- Job: in a robot's wrist, carries torque from a mitre gear to a toothed pulley beside it.
- Datum: the point where the two gear axes cross; distances run along this shaft.
- Gear: bore 10 mm, from 17 to 26 mm.
- Two ball bearings 10 x 22 x 6, at 26 to 32 and 38 to 44 mm, with a loose spacer between them and another up to 45.
- Pulley: bore 10 mm, from 45 to 57 mm.
- Gear and pulley have keyways for 3 x 3 x 8 keys.
- Another gear turns within 14 mm of the datum.
- Torque 2 N m at peak, reversing; up to 2,250 rpm.
- The whole row must be held tight endways, and the pulley must come off without opening the gear room. 20 a year.

All the parts in the row have a 10 mm bore, so the shaft is one plain diameter with a head at the gear's end. An M4 screw and a thick washer, 12 mm across and 1.6 thick, at the other end draw pulley, spacers, bearings and gear against the head. A common M4 washer is only 9 mm across and would drop into the pulley's bore. The shaft ends at 56.5 mm, 0.5 short of the pulley's face, so that the washer presses on the pulley.

The head is 13 mm across and 1.5 thick. It begins at 15.5 mm, clear of the gear that turns within 14.

I turn it from C45 and grind it to 9.99 mm, so it slides into the bearings. Two key seats, 1.8 mm deep, carry the torque: 2 N m at 5 mm radius is 400 N, about 67 MPa on each key's flank. The M4 thread runs under the pulley's key and leaves about 1.2 mm of steel there; an M5 would leave only 0.7.

The part in FreeCAD (millimetres):

```python
"""Short cross shaft."""

import FreeCAD as App
import Part
from FreeCAD import Vector

PITCH = {3: 0.5, 4: 0.7, 5: 0.8, 6: 1, 8: 1.25, 10: 1.5, 12: 1.75, 16: 2}
LEAD_IN = 0.5
SHAFT_PLAY = 0.01
KEY = (3, 8)
KEY_SEAT = 1.8
PULLEY_FACE = 12
BELT_Y = 45
CROSS_D = 10
CROSS_HEAD = (13, 1.5)
CROSS_END = BELT_Y + PULLEY_FACE - 0.5
END_THREAD = 12
A5_GEAR = (17, 26)


def turned(profile):
    """A profile of (radius, level) revolved about the axis."""
    points = [Vector(r, 0, z) for r, z in profile]
    face = Part.Face(Part.makePolygon(points + points[:1]))
    return face.revolve(Vector(0, 0, 0), Vector(0, 0, 1), 360)


def tapped(size, mouth, end):
    """A blind thread, drilled two pitches deeper."""
    core, floor = (size - PITCH[size]) / 2, end - 2 * PITCH[size]
    return turned([(0, mouth), (size / 2, mouth), (size / 2, end), (core, end), (core, floor), (0, floor)])


def key_at(level):
    """The floor of a key's seat in a shaft along z; it looks to +x."""
    r, half = KEY[0] / 2, (KEY[1] - KEY[0]) / 2
    x = CROSS_D / 2 - KEY_SEAT
    low, high = level - half, level + half
    edges = [
        Part.LineSegment(Vector(x, r, low), Vector(x, r, high)).toShape(),
        Part.Arc(Vector(x, r, high), Vector(x, 0, high + r), Vector(x, -r, high)).toShape(),
        Part.LineSegment(Vector(x, -r, high), Vector(x, -r, low)).toShape(),
        Part.Arc(Vector(x, -r, low), Vector(x, 0, low - r), Vector(x, r, low)).toShape(),
    ]
    return Part.Face(Part.Wire(edges))


def key_seats(*levels):
    return [key_at(level).extrude(Vector(KEY[0], 0, 0)) for level in levels]


def cross_keys(gear):
    return sum(gear) / 2, BELT_Y + PULLEY_FACE / 2


def cross_shaft_profile(gear):
    (head, t), front = CROSS_HEAD, gear[0]
    r = (CROSS_D - SHAFT_PLAY) / 2
    return [
        (0, front - t),
        (head / 2 - LEAD_IN, front - t),
        (head / 2, front - t + LEAD_IN),
        (head / 2, front),
        (r, front),
        (r, CROSS_END - LEAD_IN),
        (r - LEAD_IN, CROSS_END),
        (0, CROSS_END),
    ]


gear = A5_GEAR

part = turned(cross_shaft_profile(gear))
for seat in key_seats(*cross_keys(gear)):
    part = part.cut(seat)
part = part.cut(tapped(4, CROSS_END, CROSS_END - END_THREAD))

result = part
Part.show(result)
```
